The back cover of a car remote key closes the head and is opened by the owner, with a small screwdriver, to change the cell. Measure x from the nose (rear negative), y from the centreline, z from the key's back.

It meets the housing at z = 2.8, on a wall 1.3 mm thick round a head 37 wide and 43 long. The housing offers:
- two windows, 2.6 wide, at (-40.2, ±11.3), with their sills at z = 3.8;
- a solid nose block with its face at z = 4.4 and a pilot at x = -5.4 for a 2 x 8 screw, head Ø3.8 x 1.66. The pilot ends at z = 11.8.

A radio module rests on the cover at z = 1.4 and pushes out with 40 N, plus 30 N from a hard thumb. A glued transponder, 12 x 3, centre (-14.3, 11.2), has its base at z = 3.8 and wants backing. Expect splashes, -20 to +60 °C and 1 m drops.

One screw at the nose and two hooks at the rear share the 70 N, so the owner has a single screw to undo. The cover is glass-filled PBT, injection moulded, with a 1.4 mm floor.

The hooks reach 0.7 mm into the housing's wall. Their undersides slope at about 40°, so closing the cover draws it in; two slides form them. The rear edge is bevelled at 25°, which lets the cover swing about its heel while the hooks enter.

Three lengths of lip on each side, 0.1 mm clear of the housing's wall, locate the cover sideways. Their tops lean in 0.4 mm as a lead.

The screw's boss meets the nose block at z = 4.4. The head seats at z = 3 and so lies 1.3 mm below the surface, with the screw's tip at z = 11, short of the pilot's end. A small block stops 0.1 mm under the transponder.

Under the module's push the floor bows a little; that costs some squeeze on the module's seal.

CAD program (CadQuery, mm):

```python
"""Cover."""

from math import radians, tan

import cadquery as cq

BLADE_Z = 8
HEAD_T = 14.5
BELT = [(-0.1, 6.4, 4), (-14.1, 18.8, 9.5), (-41.9, 14.9, 3.2)], [0.1, 0.3, 0.25, 0.8]  # the head's widest line
FLOOR = [(-2.9, 5.4, 2), (-15, 16.3, 8), (-40.2, 13.3, 1.5)], [0.1, 0.2, 0.3, 0.8]
BACK = [(-2.4, 5.8, 3), (-15, 17.2, 9), (-41.3, 13.8, 2.6)], [0.1, 0.2, 0.25, 0.8]
HEAD_W = 2 * BELT[0][1][1]
SHOULDER_R = 1.2
SIDE_DRAFT = 2
WALL, RIB, PLAY, DRAFT, INSIDE_R = 1.5, 1, 0.1, 0.6, 0.25
FLOOR_Z = 1.4
LAND_Z = 1.4
SEAM_Z = 2.8
RIB_Z = 4.4
HOOK_X, HOOK_Y, HOOK_W, HOOK_TOP, HOOK_REACH, HOOK_SLOPE = -40.2, 11.3, 2.2, 5, 0.7, 40  # sloped hooks draw the cover in
SILL_Z = 3.8
HOOK_TIP_Z = SILL_Z + HOOK_REACH * tan(radians(HOOK_SLOPE))
HEEL_X, HEEL_ANGLE = -41.4, 25  # the cover hinges on and off about its bevelled heel
LIPS = [(-2, 4, 3, 2), (-16.5, 14, 8, 8), (-39.5, 13, 4, 5.6)]  # the cover's lip: x, y, length, width
LIP_INSET, LIP_LEAD = WALL + PLAY, 0.4
SCREW_X = -5.4
SCREW_Z = 3
CLEAR_D = 2.4
SEAT_D = 4.2
CHIP_X = -14.3
CHIP_Y = 11.2
CHIP_Z = 3.8
CHIP_L = 12
CHIP_W = 3


def outline(shape, inset=0):
    """A figure with bowed sides and round corners, symmetric about the blade's axis."""
    half, bows = shape
    ring, corners = half + [(x, -y, r) for x, y, r in half[::-1]], []
    points = [cq.Vector(x, y) for x, y, _ in ring]
    for k, (at, (_, _, r)) in enumerate(zip(points, ring)):
        come, go = (at - points[k - 1]).normalized(), (points[(k + 1) % len(ring)] - at).normalized()
        along = come + go
        inward = cq.Vector(-along.y, along.x) * (1 / (1 + come.dot(go)))
        corners.append((at + inward * inset, r - inset))
    start = corners[-1][0]
    figure = cq.Workplane("XY").moveTo(start.x, start.y)
    for (at, _), bow in zip(corners, bows + bows[-2:0:-1]):
        figure = figure.sagittaArc((at.x, at.y), -bow)
    face = cq.Face.makeFromWires(figure.close().val())
    for at, r in corners:
        corner = min(face.Vertices(), key=lambda v: (v.Center() - at).Length)
        face = face.fillet2D(r, [corner])
    return face.outerWire()


def lofted(*sections):
    """A solid through sections given as (height, outline, inset)."""
    wires = [outline(shape, inset).moved(cq.Location(cq.Vector(0, 0, z))) for z, shape, inset in sections]
    return cq.Workplane("XY").newObject(wires).toPending().loft(ruled=True)


def lean(z):
    """How far the shell's side stands in from its widest line at height z."""
    return abs(z - BLADE_Z) * tan(radians(SIDE_DRAFT))


def lips(places, *face):
    """Lengths of the cover's lip at places (x, y, length, width), on both sides; its outer face rises through (height, inset)."""
    lengths = cq.Workplane("XY")
    for x, y, length, width in places:
        lengths = lengths.pushPoints([(x, y), (x, -y)]).rect(length, width)
    return (
        lofted(*[(z, BELT, inset) for z, inset in ((FLOOR_Z, LIP_INSET), *face)])
        .cut(lofted((FLOOR_Z, BELT, LIP_INSET + RIB + PLAY), (HOOK_TOP, BELT, LIP_INSET + RIB)))
        .intersect(lengths.extrude(HEAD_T))
    )


def screw_cone(z, d, height):
    """A drafted round at the screw, narrowing upwards from height z."""
    return cq.Workplane("XY", origin=(SCREW_X, 0, z)).circle(d / 2).extrude(height, taper=DRAFT)


room = (
    lofted((FLOOR_Z, FLOOR, 0), (SEAM_Z, BELT, WALL + 1.5 * PLAY))
    .faces("<Z").edges().fillet(INSIDE_R)
)

heel_bevel = (
    cq.Workplane("XZ", origin=(HEEL_X, 0, SEAM_Z))
    .polyline([(0, 0), (-WALL, 0), (-WALL, -WALL * tan(radians(HEEL_ANGLE)))])
    .close()
    .extrude(HEAD_W / 2, both=True)
)

# backs the transponder in its pocket
chip_rib = cq.Workplane("XY", origin=(CHIP_X - RIB, CHIP_Y, FLOOR_Z)).box(
    CHIP_L / 2, CHIP_W / 2, CHIP_Z - PLAY - FLOOR_Z, centered=(True, True, False)
)

cover = (
    lofted((0, BACK, 0), *[(z, BELT, lean(z)) for z in (LAND_Z, SEAM_Z)])
    .faces("<Z").edges().fillet(SHOULDER_R)
    .cut(room)
    .cut(heel_bevel)
    .union(lips(LIPS, (SEAM_Z + 2 * PLAY, LIP_INSET), (SILL_Z, LIP_INSET + LIP_LEAD)))
    .union(lips([(HOOK_X, HOOK_Y, 2 * WALL, HOOK_W)], (SILL_Z - PLAY / 2, LIP_INSET), (HOOK_TIP_Z, WALL - HOOK_REACH),
                (HOOK_TOP, WALL - HOOK_REACH + PLAY)))
    .union(chip_rib)
    .union(screw_cone(FLOOR_Z, SEAT_D + 2 * RIB, RIB_Z - FLOOR_Z))
    .cut(screw_cone(0, SEAT_D, SCREW_Z))
    .cut(screw_cone(SCREW_Z, CLEAR_D, RIB_Z - SCREW_Z))
)

result = cover
```
